- Task: join the ten contacts of one pole in a mains power strip. Three are used per strip, for line, neutral and earth, and one pattern should serve all.
- Datum: x = 0 at the strip's middle.
- Contacts: one every 37.8 mm from x = -192.7 to 147.5, each fixed by a 1.6 mm rivet.
- Wires: the feed, a 2 mm² core, at x = 167.5; a thinner branch at x = 163.5. Both are soldered.
- Room: x = -206 to 171. The openings along the way pass 5.5 x 1.65 mm; two bars stand on edge and one lies flat.
- Current: 15 A, all of which the farthest contact may draw.
- The bar also keeps the outlets at their pitch.
- Dry air up to 50 °C.
- Quantity: 90,000 a year.

Carrying 15 A over 360 mm with little heat calls for copper. A plain strip, 5 x 1.2 mm and 370 mm long, fits the openings either way up. It is pierced and cropped in one die, then tinned for soldering.

Its 6 mm² carries 2.5 A/mm². From the feed to the farthest contact the resistance is 1.72e-8 x 0.36 / 6e-6 = 1.03 milliohm, so the loss is 0.23 W.

Ten 1.7 mm holes take the rivets, and because they are pierced, they set the outlets' pitch. Two 2.2 mm holes let the wires hook through before soldering. The branch hole is the tightest spot, as the full current passes it: 15 / (2.8 x 1.2) = 4.5 A/mm², over about 2 mm of length.

There are no bends, so the same piece works on edge and flat.

The model, in FreeCAD:

```python
"""Bus bar. Flat, with a hole for each rivet and for each wire."""

import FreeCAD as App
import Part
from FreeCAD import Vector

BODY_L = 432
OUTLETS = 10
PITCH = 37.8
BLANK_CAP_L = 4.4
BUS_L = 370
BUS_END = 170
BUS_W = 5
BUS_T = 1.2
WIRE_HOLE_D, WIRE_HOLES = 2.2, (167.5, 163.5)
RIVET_HOLE_D = 1.7
OUTLET_X = [-BODY_L / 2 + BLANK_CAP_L + (k + 0.5) * PITCH for k in range(OUTLETS)]

bar = Part.makeBox(BUS_L, BUS_W, BUS_T, Vector(BUS_END - BUS_L, -BUS_W / 2, 0))
holes = [
    Part.makeCylinder(diameter / 2, BUS_T + 2, Vector(x, 0, -1))
    for places, diameter in ((OUTLET_X, RIVET_HOLE_D), (WIRE_HOLES, WIRE_HOLE_D))
    for x in places
]

result = bar.cut(holes)
Part.show(result)
```
